Design the cover that closes the middle of a robot's turntable above an upward-looking camera. It rests on an aluminium ledge between 268 and 292 mm diameter and is held down by a ring of 276 mm bore, whose underside is 3.4 mm above the ledge. The camera's lens hood is 46 mm across, on the axis, with its top 20.6 mm below the ledge; nothing may stand in its view of a label overhead. A fixed bearing ring of 264 mm bore lies 9.6 mm below the ledge, and the cover turns above it. Fitters may step on the cover, so allow 800 N. The hall is at 5 to 35 °C, and 150 covers are needed a year.

A footstep over a 268 mm opening asks for a tough sheet, so I use polycarbonate, which bends where acrylic would crack.

The clamp leaves only 3.4 mm at the edge, too thin for the whole span. The plate is therefore stepped: a 3 mm rim of 291 mm diameter, and a 266 mm body that hangs 5 mm lower inside the ledge. That makes 8 mm under the foot. The stress under 800 N is estimated at 24 MPa, still to be tested. The body stays 4.6 mm above the fixed ring.

The rim has 0.4 mm of play in height and 0.5 mm all round. Polycarbonate grows more than aluminium: over 30 K the difference is about 0.4 mm on this diameter, so the plate stays free.

An 88 mm hole over the 46 mm lens leaves the camera an open view with no sheet to scratch or reflect.

All of it is flat steps and circles, which a router cuts from 8 mm sheet without a mould.

The model, in CadQuery:

```python
"""Centre plate."""

import cadquery as cq

RING_SPIGOT_D = 292
WINDOW_T = 3
WINDOW_HOLE = 88
WINDOW_BODY = (266, 5)


def make_centre_plate():
    return (
        cq.Workplane("XY")
        .circle(RING_SPIGOT_D / 2 - 0.5)
        .extrude(WINDOW_T)
        .faces("<Z")
        .workplane()
        .circle(WINDOW_BODY[0] / 2)
        .extrude(WINDOW_BODY[1])
        .faces("<Z")
        .workplane()
        .hole(WINDOW_HOLE)
    )


result = make_centre_plate()
```
